- Function: pass a servo's torque to the large gear of a robot's elbow at 3:1.
- Mating gear: 90 teeth, module 0.8, 20° pressure angle, 9 mm face, 48 mm between axes.
- Datum: the servo's front face, z pointing away from it. The mating teeth lie from z = 5 to 14.
- Servo shaft: hexagon, 8 mm across flats, reaching z = 12. It must carry torque only, 6.4 N m at peak.
- Two bearings of 12 mm bore and 5 mm width support the pinion. Their faces toward the teeth are at z = 4.1 and 14.9. Each is rated at 1.9 kN.
- The joint reverses often, is greased, and sits under a cover.
- Yearly need: 200.

A ratio of 3:1 with 90 teeth gives 30 teeth. Their 24 mm pitch diameter fits the 48 mm centres exactly.

At 6.4 N m the tooth force is 6.4 / 0.012 = 533 N. The Lewis formula gives about 207 MPa at the root over the 9 mm face. With constant reversing and small teeth I choose 16MnCr5, hobbed and case-hardened.

The teeth are 9.6 mm wide, so they overlap the mating gear by 0.3 mm at each end and small errors in position do not narrow the contact.

A journal on each side runs in its own bearing, which keeps the tooth force off the servo's shaft. Each bearing takes about 280 N. Narrow 13.4 mm collars touch only the inner rings, and 0.1 mm of end play stops the pinion from binding.

An 8 mm hexagon is broached right through. Its corners leave about 1.4 mm of wall under the 12 mm journals. Both journals are ground after hardening, to remove distortion and restore the bearing fit.

The part in CadQuery (millimetres):

```python
"""Elbow pinion."""

import math
import cadquery as cq

PLATE_T = 3
MODULE = 0.8
BACKLASH = 0.1
ELBOW_TEETH = (90, 30)
PINION_FACE = 9.6
SERVO_HEX = 8
PINION_AT = 4.7
PINION_SPAN = 16
LEAD_IN = 0.5
SLIP = 0.01


def polar(r, angle):
    return r * math.cos(math.radians(angle)), r * math.sin(math.radians(angle))


def tooth_edges(sketch, count, module=MODULE, backlash=BACKLASH, height=1):
    """Involute spur teeth of 20 degrees, the first on +x, as four edges each: flank, tip, flank and root."""
    pitch = count * module / 2
    base = pitch * math.cos(math.radians(20))

    def involute(r):
        angle = math.acos(min(base / r, 1))
        return math.tan(angle) - angle

    def flank(r, side, k):
        half = (math.pi * module - backlash) / (4 * pitch) + involute(pitch) - involute(r)
        return polar(r, k * 360 / count + side * math.degrees(half))

    low, tip, root = pitch - (height - 0.05) * module, pitch + height * module, pitch - (height + 0.25) * module
    sketch = sketch.moveTo(*flank(low, -1, 0))
    for k in range(count):
        sketch = (
            sketch.threePointArc(flank(pitch, -1, k), flank(tip, -1, k))
            .lineTo(*flank(tip, 1, k))
            .threePointArc(flank(pitch, 1, k), flank(low, 1, k))
            .threePointArc(polar(root, (k + 0.5) * 360 / count), flank(low, -1, k + 1))
        )
    return sketch.close()


PINION_RIM = 1.1


def hob(count, z0, z1):
    gaps = cq.Workplane("XY", origin=(0, 0, z0)).circle(count * MODULE / 2 + 3)
    return tooth_edges(gaps, count).extrude(z1 - z0)


PINION_TEETH = PINION_AT, PINION_AT + PINION_FACE
PINION_JOURNALS = (PLATE_T + PINION_RIM - 4.9, PLATE_T + PINION_RIM), (PINION_SPAN - PINION_RIM - 0.1, PINION_SPAN - PINION_RIM + 4.9)
PINION_ENDS, PINION_JOURNAL = (PINION_JOURNALS[0][0], PINION_JOURNALS[1][1]), 12 - SLIP


def pinion_blank(count):
    inner, outer = PINION_JOURNALS
    journal, collar, tip = PINION_JOURNAL / 2, 13.4 / 2, (count + 2) * MODULE / 2
    return (
        cq.Workplane("XZ")
        .polyline([
            (0, inner[0]),
            (journal - LEAD_IN, inner[0]),
            (journal, inner[0] + LEAD_IN),
            (journal, inner[1]),
            (collar, inner[1]),
            (collar, PINION_TEETH[0]),
            (tip - LEAD_IN, PINION_TEETH[0]),
            (tip, PINION_TEETH[0] + LEAD_IN),
            (tip, PINION_TEETH[1] - LEAD_IN),
            (tip - LEAD_IN, PINION_TEETH[1]),
            (collar, PINION_TEETH[1]),
            (collar, outer[0]),
            (journal, outer[0]),
            (journal, outer[1] - LEAD_IN),
            (journal - LEAD_IN, outer[1]),
            (0, outer[1]),
        ])
        .close()
        .revolve(360, (0, 0, 0), (0, 1, 0))
    )


def hexagon(flats, z0, z1):
    return cq.Workplane("XY", origin=(0, 0, z0)).polygon(6, flats / math.cos(math.pi / 6)).extrude(z1 - z0)


def countersink(z, way):
    """A 45 degree lead-in to the hexagon, from the end at z."""
    r = SERVO_HEX / 2 + LEAD_IN
    return cq.Workplane(obj=cq.Solid.makeCone(r, 0, r, cq.Vector(0, 0, z), cq.Vector(0, 0, way)))


count = ELBOW_TEETH[1]

result = (
    pinion_blank(count)
    .cut(hexagon(SERVO_HEX, *PINION_ENDS))
    .cut(countersink(PINION_ENDS[0], 1))
    .cut(countersink(PINION_ENDS[1], -1))
    .cut(hob(count, *PINION_TEETH))
)
```
